A drone's two battery packs stand side by side over a large opening in its deck. The tray carries them across it. Datum: centre of the deck's upper face.

- Packs: 3.3 kg each, 66 x 210 mm, centred at x = ±33.5, on foam pads 56 mm wide that are stuck to the tray. Landings reach 10 g.
- Deck opening: 120 x 192 mm, and 138 wide at the straps. M3 nuts at x = ±65, y = ±26 and ±78.
- Two 20 mm straps pass round packs and tray at y = ±52.
- Cable grommets stand on the deck, with lips of 26 x 16 mm: at (±77, 0), long side along y; and at (±63.5, ±110), long side square to the line from the centre.
- It is fitted from above through a frame of 148 x 219 mm.
- Nothing may stand up into the packs.
- As light as the load allows; 100 a year.

At 10 g the packs press with 650 N on a span of 130 mm between screw rows. A flat sheet does the job, so the tray is laser-cut from 2.5 mm 6061-T6, 141 x 210 mm.

Fourteen windows of 54 x 18 mm take out about 90 g. Between and beyond them, 84 mm of width is left to bend: 650 x 130 / 8 over 87.5 mm³ is about 120 MPa, against a yield of 276.

The outline follows the neighbours. The corners are cut back by 18 x 11 mm to clear the outer grommets by about 2 mm, and a notch on each side clears the middle ones by 1 mm. Four more notches, 24 mm long, keep the straps in place.

The eight screw holes are countersunk to 6.72 mm, so the heads lie flush. They sit just outside the pads, and the tray can be taken out without peeling the foam.

The part in FreeCAD (millimetres):

```python
"""Battery tray."""

import math

import FreeCAD as App
import Part
from FreeCAD import Vector

SIDES = (-1, 1)
CLEAR = {2: 2.4, 2.5: 2.9, 3: 3.4, 4: 4.5}  # clearance holes
ROOT_R = {"Side": 80, "Rear": 130, "Front": 130}  # centre to the root block
TRAY_T = 2.5
PACK_W = 66
PACK_L = 210
PACK_X = 33.5
TRAY_W = 141
TRAY_WINDOW = (54, 18)
TRAY_CORNER = (18, 11)
SUNK_HEAD_D = 6.72
GROMMET_HOLE = (22, 12)
GROMMET_LIP = 2
LEAD_DROP = 3  # the arms' leads go down so far ahead of their root blocks
TRAY_SCREWS = [(s * 65, y) for y in (-78, -26, 26, 78) for s in SIDES]
STRAP_Y = 52
STRAP_W = 20


def rounded_outline(corners):
    """A polygon from (x, y, corner radius) points."""
    points = [Vector(x, y, 0) for x, y, _ in corners]
    arcs = []
    for i, corner in enumerate(points):
        radius = corners[i][2]
        back = (points[i - 1] - corner).normalize()
        ahead = (points[(i + 1) % len(points)] - corner).normalize()
        half = back.getAngle(ahead) / 2
        reach = radius / math.tan(half)
        middle = corner + (back + ahead).normalize() * (radius / math.sin(half) - radius)
        arcs.append((corner + back * reach, middle, corner + ahead * reach))
    edges = []
    for i, arc in enumerate(arcs):
        edges.append(Part.LineSegment(arcs[i - 1][2], arc[0]).toShape())
        edges.append(Part.Arc(*arc).toShape())
    return Part.Face(Part.Wire(edges))


def both_halves(right):
    """An outline that is symmetric about x = 0, from its right half."""
    return right + [(-p[0], *p[1:]) for p in reversed(right) if p[0]]


def rounded_rectangle(x, y, width, height, radius):
    """A rectangle with rounded corners, centred on (x, y)."""
    w, h = width / 2, height / 2
    return rounded_outline([(x - w, y - h, radius), (x + w, y - h, radius),
                            (x + w, y + h, radius), (x - w, y + h, radius)])


def upright_slot(x, y, length, width):
    """A slot along y with round ends, centred on (x, y)."""
    r = width / 2
    h = length / 2 - r
    a, b = Vector(x + r, y - h, 0), Vector(x + r, y + h, 0)
    c, d = Vector(x - r, y + h, 0), Vector(x - r, y - h, 0)
    return Part.Face(Part.Wire([
        Part.LineSegment(a, b).toShape(),
        Part.Arc(b, Vector(x, y + h + r, 0), c).toShape(),
        Part.LineSegment(c, d).toShape(),
        Part.Arc(d, Vector(x, y - h - r, 0), a).toShape(),
    ]))


(side, end), (across, along) = (TRAY_W / 2, PACK_L / 2), TRAY_CORNER
up = Vector(0, 0, TRAY_T)
tray = rounded_outline(both_halves([(side - across, -end, 4), (side, along - end, 4),
                                    (side, end - along, 4), (side - across, end, 4)])).extrude(up)

openings = []
for s in SIDES:
    for y in (-STRAP_Y, STRAP_Y):  # notches for the straps
        openings.append(rounded_rectangle(s * (PACK_X + PACK_W / 2 + 5), y, 10, STRAP_W + 4, 1.5))
    # and for the grommets
    openings.append(upright_slot(s * (ROOT_R["Side"] - LEAD_DROP), 0,
                                 *[size + 2 * GROMMET_LIP + 2 for size in GROMMET_HOLE]))
    for i in range(-3, 4):
        openings.append(rounded_rectangle(s * (PACK_X - 2.5), i * 26, *TRAY_WINDOW, 5))
tray = tray.cut([face.extrude(up) for face in openings])

hole_r, head_r = CLEAR[3] / 2, SUNK_HEAD_D / 2
sink = head_r - hole_r  # 90 degree countersink
screws = []
for x, y in TRAY_SCREWS:
    screws.append(Part.makeCylinder(hole_r, TRAY_T - sink, Vector(x, y, 0)))
    screws.append(Part.makeCone(hole_r, head_r, sink, Vector(x, y, TRAY_T - sink)))
tray = tray.cut(screws)

result = tray.removeSplitter()
Part.show(result)
```
